- This part lies flat under the sandwich deck of a drone's sensor pod. It ties the bolts of the central mount to the posts from which the equipment hangs.
- Datum: the mount's axis on the deck's underside.
- Mount: four M4 bolts at (±15, ±15) mm, heads below this part.
- Posts: four M4 studs at (±84, -38) and (±84, 34) mm, each with a hexagon shoulder of 7 mm across flats that tightens against this part.
- Load: 280 N downward at worst, taken as 70 N on each post.
- Mass matters, since the pod flies.
- It sits inside a closed housing, dry.
- 30 a year.

The load runs from four outer points to four inner ones, so the plate is an X with a disc at its crossing. A full rectangle over the same points would only add weight.

It is cut by laser from 3 mm 6061-T6 and deburred; a flat part needs no other form. The arms are 20 mm wide and the disc has a radius of 34 mm, which covers all four bolts.

The weakest place is where an arm leaves the disc, 58 mm from its post. If the plate worked alone, 70 N x 58 mm on 20 x 3² / 6 = 30 mm³ would give 135 N/mm², about half the yield strength. The deck above it helps, so the real stress is lower.

All eight holes are 4.5 mm, which gives the M4 bolts and studs a little play to line up.

CAD program (build123d, mm):

```python
"""Backing plate. Its lower face is on z = 0; its upper face, at z = 3, lies against the deck's underside."""

import math
from build123d import *

CLEAR = {2: 2.4, 2.5: 2.9, 3: 3.4, 4: 4.5}  # clearance hole for each screw
PLUG_BOLTS = [(x, y) for x in (-15, 15) for y in (-15, 15)]


def grid(dx, dy, x=0, y=0):
    return [(x + i * dx / 2, y + j * dy / 2) for i in (-1, 1) for j in (-1, 1)]


BACKING_T = 3
INNER_POSTS = grid(168, 72, y=-2)

with BuildPart() as plate:
    with BuildSketch() as face:
        Circle(34)
        for a, b in zip(INNER_POSTS[:2], INNER_POSTS[:1:-1]):
            with Locations(Location((Vector(a) + Vector(b)) / 2, math.degrees(math.atan2(b[1] - a[1], b[0] - a[0])))):
                SlotCenterToCenter(math.dist(a, b), 20)
        with Locations(*INNER_POSTS, *PLUG_BOLTS):
            Circle(CLEAR[4] / 2, mode=Mode.SUBTRACT)
    extrude(amount=BACKING_T)

result = plate.part
```
